The gripper doesn't fit the robot's flange: screw circles and centring differ. A piece is needed between them. Heights run down from the flange's face.
- Flange, ISO 9409-1-31.5-4-M5: 40 mm across, a 20 mm recess 6 mm deep, four M5 threads 6.5 mm deep on a 31.5 mm circle at 45°, and a 5 mm pin at 0° on that circle, standing out 5 mm.
- Gripper: 70 mm across, with a 52 mm recess 2 mm deep in its top. Three M4 screws come up through it on a 60 mm circle, at 60, 180 and 300°, and stand out 6 mm.
- The gripper's top should lie no more than 20 mm below the flange, to save reach.
- Load: 2 kg in all; 8.3 N m of twist at peak.
- It is taken off by hand when tools change. 1,000 a year.

Two centring diameters on one axis make this a turned part. Aluminium 6061-T6 saves payload; the holes and the pin's slot are milled.

Towards the flange, a 20 mm spigot, 4 mm high, centres it. The pin then only has to set the angle, so it gets a slot, 5 mm wide and 6 mm long, that lies radially: a round hole would compete with the spigot.

Towards the gripper, a 52 mm pilot, 1.5 mm high, fits the 2 mm recess. The outer plate is 70 mm across and 7 mm thick, tapped right through, so the three M4 screws get their full 6 mm of thread.

A 42 mm neck joins the plate to the flange, and the plate's upper rim is rounded 2 mm. The M5 heads are sunk from below into the thick middle, above the gripper's face. The total height between the two faces is 16 mm.

The part in CadQuery (millimetres):

```python
"""Adapter."""

import cadquery as cq

CLEAR = {2: 2.4, 2.5: 2.9, 3: 3.4, 4: 4.5, 5: 5.5, 8: 9}
COUNTERBORE = {2: 4.3, 3: 6.5, 4: 8, 5: 9.5}
DOWEL_SLOT = 1  # a dowel's slot is so much longer than wide
PILOT = 1.5  # height of the pilot that enters the gripper's recess
FLANGE_PCD = 31.5
FLANGE_RECESS = 20
FLANGE_PIN = 5
ADAPTER_D, ADAPTER_NECK, ADAPTER_H = 42, 9, 16
GRIPPER_D = 70
GRIPPER_PILOT = 52
GRIPPER_PCD = 60

ADAPTER_GRIP = 10.8
ADAPTER_SLOT_DEPTH = 6  # for the flange's pin

spigot, pilot = FLANGE_RECESS / 2 - 0.01, GRIPPER_PILOT / 2 - 0.02

# gripper flange, neck, spigot and pilot
adapter = (
    cq.Workplane("XY", origin=(0, 0, -ADAPTER_H))
    .circle(GRIPPER_D / 2).extrude(ADAPTER_H - ADAPTER_NECK)
    .faces(">Z").edges().fillet(2)
    .faces(">Z").workplane().circle(ADAPTER_D / 2).extrude(ADAPTER_NECK)
    .faces(">Z").edges().chamfer(0.3)
    .faces(">Z").workplane().circle(spigot).extrude(4)
    .faces(">Z").edges().chamfer(0.3)
    .faces("<Z").workplane().circle(pilot).extrude(PILOT)
    .faces("<Z").edges().chamfer(0.3)
)

# clearance holes for the flange's screws, counterbored above the grip
adapter = (
    adapter.faces("<Z").workplane()
    .polarArray(FLANGE_PCD / 2, 45, 360, 4)
    .cboreHole(CLEAR[5], COUNTERBORE[5], ADAPTER_H + PILOT - ADAPTER_GRIP)
)

# slot for the flange's pin
adapter = (
    adapter.copyWorkplane(cq.Workplane("XY", origin=(FLANGE_PCD / 2, 0, 0)))
    .slot2D(DOWEL_SLOT + FLANGE_PIN, FLANGE_PIN)
    .cutBlind(-ADAPTER_SLOT_DEPTH)
)

# holes for the gripper's screws
adapter = (
    adapter.copyWorkplane(cq.Workplane("XY", origin=(0, 0, -ADAPTER_H)))
    .polarArray(GRIPPER_PCD / 2, 60, 360, 3)
    .circle(4 / 2)
    .cutBlind(ADAPTER_H - ADAPTER_NECK)
)

result = adapter
```
